- A manipulator's elbow must end its swing softly each way. A bought polyurethane sleeve, 36 mm across and 14 mm high with a 19.7 mm bore, strikes a fixed lug. This part carries the sleeve.
- It stands in a steel hub, 20 mm thick, in a reamed 20 mm hole. A brake disc 8 mm thick lies on the hub, with a 20.2 mm hole in line.
- Datum: the disc's upper face. The sleeve stands on it, and a fixed deck passes 19 mm above.
- Another flange is bolted flat against the hub's underside.
- Load: allow 11 kN sideways, 9 mm above the datum, from either side.
- The sleeve must not creep off. 200 a year.

The disc's hole is loose, so the pin is really held by the hub, 8 mm lower. Its lever is 17 mm: 11 kN × 17 mm on a 20 mm section gives 240 MPa, and it comes as a blow. I turn it from toughened 42CrMo4, which has ample reserve for a harder knock than allowed for.

The shank is ground to 20.04 mm for a press fit. It runs 27 mm below the datum: through the disc and 19 mm into the hub. That is 1 mm short of the hub's underside, so the flange there still closes.

Above the disc it stands 14 mm high, the sleeve's own height. A head of 24 × 2 mm follows, wider than the sleeve's bore, so the sleeve can't climb off. The sleeve has to be threaded on before the pin is pressed home. The head's top is at 16 mm, 3 mm clear of the deck.

The model, in build123d:

```python
"""Elbow stop."""

from build123d import *

PIN_FIT = 0.04
PLATE = 20  # the hub's thickness
DISC_T = 8
STOP_PIN = 20
STOP_HEAD = (24, 2)
STOP_HEIGHT = 14


def outline(*corners, plane=Plane.XY):
    """A sketch through corners (x, y), or (x, y, radius) where they are rounded."""
    with BuildSketch(plane) as sketch:
        Polygon(*[corner[:2] for corner in corners], align=None)
        for x, y, *radius in corners:
            if radius:
                fillet(sketch.vertices().sort_by_distance((x, y, 0))[0], radius[0])
    return sketch.sketch


def profile(*corners):
    """The half section of a turned piece through corners (diameter, z), or (diameter, z, chamfer)."""
    points, sharp = [], [Vector(corner[0] / 2, corner[1]) for corner in corners]
    for k, (at, corner) in enumerate(zip(sharp, corners)):
        beside = (sharp[k - 1], sharp[(k + 1) % len(sharp)])
        points += [at + (other - at).normalized() * corner[2] for other in beside] if len(corner) > 2 else [at]
    return outline(*[(point.X, point.Y) for point in points], plane=Plane.XZ)


shank = DISC_T + PLATE - 1

d, (head, thickness) = STOP_PIN + PIN_FIT, STOP_HEAD
with BuildPart() as pin:
    revolve(profile((0, -shank), (d, -shank, 1), (d, STOP_HEIGHT), (head, STOP_HEIGHT), (head, STOP_HEIGHT + thickness), (0, STOP_HEIGHT + thickness)), Axis.Z)

result = pin.part
```
